- Carries the laser scanner and the low depth camera of an indoor delivery robot.
- Datum: the deck's top (z = 0), the middle line (x = 0), and the camera's back face (y = 0, with y toward the rear).
- Deck: four 4.5 mm holes at x ±45, y 24 and 44, reached with a screwdriver only from below.
- Scanner: 190 g, 70 mm across, base at z = 82, axis at y = 45.5. Four M3 threads on a 40 mm square open downward.
- Camera: 60 g, 84 × 20 × 20 mm, centred at z = 13. Two M3 threads at x ±22.5, z = 15, and a USB plug between them, all facing back.
- The scanner may tip by 0.1 degree at most under its own weight.
- Room: 88 mm to each side of the middle.
- 2,000 a year.

One folded sheet can hold both sensors, so their positions depend on one part and not on two. I take 2 mm DC01, laser-cut, with two bends, zinc plated: a foot on the deck, a web for the camera and a shelf for the scanner.

Width gives the stiffness. At 110 mm, the scanner's 1.9 N at 44.5 mm from the web makes 85 N mm. Over 80 mm of web that tips it by 85 × 80 / (210,000 × 73) rad, about 0.03 degree with the shelf's own bending.

The deck's screws come from below, so the foot has 5.4 mm holes for M4 clinch nuts. The shelf lies right above them, and 10 mm holes in it let the press punch through after folding.

The web has a 20 × 12 mm window for the camera's plug. The shelf ends at y = 78, past the scanner's rear screws at 65.5.

The model, in build123d:

```python
"""Sensor bracket."""

from build123d import *

APERTURE_Z = 276
CLEAR = {3: 3.4, 3.5: 3.9, 4: 4.5, 4.2: 4.8, 5: 5.5, 6: 6.6}
CLINCH = {3: (4.2, 6.3, 1.5), 4: (5.4, 7.9, 2)}  # self-clinching nuts: hole, body, height
BOTTOM_T = 6
COVER_T = 4
THIN = 2
POST_L = 170
PLATE_Z = 83
BOTTOM_TOP = PLATE_Z + BOTTOM_T
COVER_Z = BOTTOM_TOP + POST_L
COVER_TOP = COVER_Z + COVER_T
LIDAR_Y = -158
LIDAR_Z = 345
LIDAR_HOLES = 40
SENSOR_WEB = -203.5  # the web's front face, where the camera's back lies; like LIDAR_Y, in the robot's coordinates
CAMERA_SCREWS = 45
SIDES = (-1, 1)


def both(*points):
    return [(side * x, *rest) for x, *rest in points for side in SIDES]


SENSOR_HOLES = both((45, 24), (45, 44))


def folded(path, width, t):
    """Sheet folded square along a middle line of (y, z) corners, with an inside radius of one thickness."""
    with BuildPart() as part:
        with BuildSketch(Plane.YZ) as section:
            for k, (a, b) in enumerate(zip(path, path[1:])):
                way = (Vector(b) - Vector(a)).normalized()
                start, end = Vector(a) - way * (t / 2) * (k > 0), Vector(b) + way * (t / 2) * (k < len(path) - 2)
                with Locations((start + end) / 2):
                    Rectangle((end - start).length, t, rotation=90 * abs(way.Y))
            for a, b, c in zip(path, path[1:], path[2:]):
                inward = ((Vector(a) - Vector(b)).normalized() + (Vector(c) - Vector(b)).normalized()) * (t / 2)
                fillet(section.vertices().sort_by_distance(Vector(b) + inward)[0], t)
                fillet(section.vertices().sort_by_distance(Vector(b) - inward)[0], 2 * t)
        extrude(amount=width / 2, both=True)
    return part.part


def angle(foot, height, t):
    """A foot toward +y on z = 0, and a web whose outer face is y = 0."""
    return (foot, t / 2), (t / 2, t / 2), (t / 2, height)


SENSOR_BRACKET = ((*angle(54, LIDAR_Z - COVER_TOP - THIN / 2, THIN), (78, LIDAR_Z - COVER_TOP - THIN / 2)), 110, THIN)


def bracket(fold, foot_holes, d=CLEAR[4]):
    with BuildPart() as part:
        add(folded(*fold))
        with Locations(*foot_holes):
            Hole(d / 2)
    return part.part


def camera_holes(z):
    with BuildSketch() as holes:
        with Locations((0, z + 2)):
            RectangleRounded(20, 12, 3)
            with GridLocations(CAMERA_SCREWS, 0, 2, 1):
                Circle(CLEAR[3] / 2)
    return holes.sketch


with BuildPart() as part:
    add(bracket(SENSOR_BRACKET, SENSOR_HOLES, CLINCH[4][0]))
    extrude(Plane.XZ * camera_holes(APERTURE_Z - COVER_TOP), amount=-THIN, mode=Mode.SUBTRACT)
    with BuildSketch(Plane.XY.offset(LIDAR_Z - COVER_TOP)):
        with Locations(*SENSOR_HOLES):  # the clinch nuts' punch passes here
            Circle(5)
        with Locations((0, LIDAR_Y - SENSOR_WEB)), GridLocations(LIDAR_HOLES, LIDAR_HOLES, 2, 2):
            Circle(CLEAR[3] / 2)
    extrude(amount=-THIN, mode=Mode.SUBTRACT)

result = part.part
```
